A load lock's lid is lifted by swinging arms and then slides back, and on the right flank this plate joins the arms to the 35.3 high ball slide; 12 a year. With depths from the seal face and heights from the slot's middle, the slide's moving member, 1.2 thick, lies against its inner face, 274.7 from the centreline, with M4 clearance holes at height 4.5 and depths 70, 80.5, 101.5, 171.5, 185.5, 273.5, 339, 441.5, 512, 533 and 544.5. Two arms turn inside it on M6 shoulder screws with 9 of thread at depths 68.5 and 543, height 33.6, each with a stop block behind it on a 6 mm pin, 26.5 back and 2 up from the axis, and an M4 screw through the block, 18 back and 2 up from the front axis, 35 back and 3 down from the rear one; a heave on the handle can put up to 1.1 kN on the rear axis, and the room begins at depth 20 and ends 312 from the centreline.

Both arms must swing alike or the lid tilts, so their two axes belong in one rigid piece. I mill it from 6061-T6 plate, 556 x 59 x 9.5, and anodise it, since it is an outer surface that hands touch.

The thickness comes from the screws. The arms' M6 threads are 9 long, and M4x10 screws through the slide's 1.2 web enter 8.8, so both end just inside the outer face. Eleven M4 along the slide spread the 1.1 kN from the rear axis.

The plate reaches from -16 to +43. Below, that covers the slide; above, it leaves 6.4 of metal over the pivot threads. Its front edge, at 30, stays 10 clear of the limit.

Each stop block has a pressed pin, in a blind hole 6.5 deep, to take the arm's push, and one M4 to hold it on. The corners are rounded to 10. Five spare M4 holes complete the pattern.

The model, in FreeCAD:

```python
"""Right side plate: y is the depth from the seal face and z the height from the slot's middle; x runs outward from the inner face, 274.7 from the centreline."""

import math
import FreeCAD as App
import Part
from FreeCAD import Vector

DOWEL_PRESS = 0.02
RIM = 45
LID_T = 16
SLIDE_Z = 4.5
PLATE_FRONT, PLATE_REAR = 30, 586
PLATE_LOW, PLATE_HIGH = -16, 43
PLATE_T, PLATE_R = 9.5, 10
PLATE_SCREWS = (70, 80.5, 101.5, 171.5, 185.5, 273.5, 339, 441.5, 512, 533, 544.5)
PLATE_SPARE_HOLES = ((305, SLIDE_Z), (427.5, SLIDE_Z), (560, SLIDE_Z), (78, 35), (524.5, 34))
CRANK, SHUT_ANGLE = 33, 36
LINK_Y, LEVER_Y = 68.5, 543
PIVOT_Z = RIM + LID_T / 2 - CRANK * math.sin(math.radians(SHUT_ANGLE))
PIVOT_SCREW_THREAD = 6
STOP_HOLES = ((18, 2), (35, -3))
STOP_DOWEL_AT = (26.5, 2)
STOP_DOWEL_D = 6
STOP_DOWEL_DEPTH = 6.5

STOP_SCREWS = [(y + along, PIVOT_Z + high) for y, (along, high) in zip((LINK_Y, LEVER_Y), STOP_HOLES)]
STOP_DOWELS = [(y + STOP_DOWEL_AT[0], PIVOT_Z + STOP_DOWEL_AT[1]) for y in (LINK_Y, LEVER_Y)]
PLATE_THREADS = [*[(y, SLIDE_Z) for y in PLATE_SCREWS], *PLATE_SPARE_HOLES, *STOP_SCREWS]


def drill(diameter, depth, y, z):
    return Part.makeCylinder(diameter / 2, depth, Vector(0, y, z), Vector(1, 0, 0))


plate = Part.makeBox(PLATE_T, PLATE_REAR - PLATE_FRONT, PLATE_HIGH - PLATE_LOW, Vector(0, PLATE_FRONT, PLATE_LOW))
corners = [e for e in plate.Edges if abs(e.Length - PLATE_T) < 1e-6]
plate = plate.makeFillet(PLATE_R, corners)

holes = [drill(4, PLATE_T, y, z) for y, z in PLATE_THREADS]
holes += [drill(PIVOT_SCREW_THREAD, PLATE_T, y, PIVOT_Z) for y in (LINK_Y, LEVER_Y)]
# Dowels of the stop blocks
holes += [drill(STOP_DOWEL_D - DOWEL_PRESS, STOP_DOWEL_DEPTH, y, z) for y, z in STOP_DOWELS]

result = plate.cut(holes)
Part.show(result)
```
